A racing drone's camera hangs between two upright posts, and this part joins one side of it to one post. The same part should serve left and right. That makes 4,000 a year.

Datum is the post's axis. The post is 5 mm in diameter with fine lengthwise grooves, and 27 mm long. The camera's flat side is 3.75 mm inboard of that axis. Its M2 side screw, on which it tilts by hand from 0 to 45°, is 8 mm behind the axis. The camera body is 21 mm square, and its corners sweep past the post as it turns, so nothing may stand further inboard than its side.

A propeller tip passes 5.8 mm from the axis on the outboard side. Crashes pull on the part with up to 5 N, and the camera should be spared the worst of the shock. Expect sun, dust and grass.

A soft part can grip the post without a screw and cushion the camera, so I mould it in TPU.

A sleeve 13 mm long and 7.8 mm in diameter has a 4.75 mm bore, which stretches by 0.25 mm over the post and presses into its grooves. The stretch swells the sleeve by about 0.08 mm all round, so on the post it reaches 4.0 mm from the axis and leaves 1.8 mm to the propeller tip. Inboard it is cut flat at 3.55 mm, flush with the cheek. On the post that flat stands at 3.63 mm, so the camera's corners sweep by with 0.1 mm to spare, and the side screw draws the soft cheek up to the camera. A flat cut at 3.65 mm would stand at 3.73 mm on the post and leave the corners only 0.02 mm, less than the scatter of a TPU moulding.

The cheek is 2.4 mm thick. It runs back 12 mm and tapers from 13 to 7 mm high, with a 2.2 mm hole for the M2 screw. Clamping that screw holds the tilt by friction.

The shape is symmetrical about its mid-height, so turned over it fits the other post. The mould parts on that plane, and a side pin forms the screw hole.

The model, in CadQuery:

```python
"""Camera cheek. Sleeve on a front standoff and a cheek behind it; turned over, it serves the other side."""

import cadquery as cq

STANDOFF_X = 14.25
STANDOFF_D = 5
SLEEVE_D = 7.8
SLEEVE_L = 13
SLEEVE_GRIP = 0.25
CAMERA_W, CHEEK_T, CHEEK_L, CHEEK_END, PIVOT_Y, PIVOT_D = 21.4, 2.4, 12, 7, 8, 2.2  # 21 mm camera on M2 pivots, with room for the sleeves' swelling on their posts

flat = cq.Plane.YZ((CAMERA_W / 2 - STANDOFF_X, 0, 0))

plate = (
    cq.Workplane(flat)
    .polyline([
        (0, SLEEVE_L / 2),
        (SLEEVE_D / 2, SLEEVE_L / 2),
        (CHEEK_L, CHEEK_END / 2),
        (CHEEK_L, -CHEEK_END / 2),
        (SLEEVE_D / 2, -SLEEVE_L / 2),
        (0, -SLEEVE_L / 2),
    ])
    .close()
    .extrude(CHEEK_T)
    .edges("|X").filter(lambda e: abs(e.Center().y - SLEEVE_D / 2) < 0.01).fillet(3)
    .edges("|X and >Y").fillet(2)
    .faces(">X").workplane(origin=(0, PIVOT_Y, 0)).hole(PIVOT_D)
)

cheek = (
    cq.Workplane("XY")
    .circle(SLEEVE_D / 2)
    .extrude(SLEEVE_L / 2, both=True)
    .union(plate)
    .cut(cq.Workplane(flat).rect(2 * SLEEVE_D, 2 * SLEEVE_L).extrude(-SLEEVE_D))  # the camera's corners sweep past this flat
    .faces(">Z").workplane(origin=(0, 0, 0)).hole(STANDOFF_D - SLEEVE_GRIP)
)

result = cheek
```
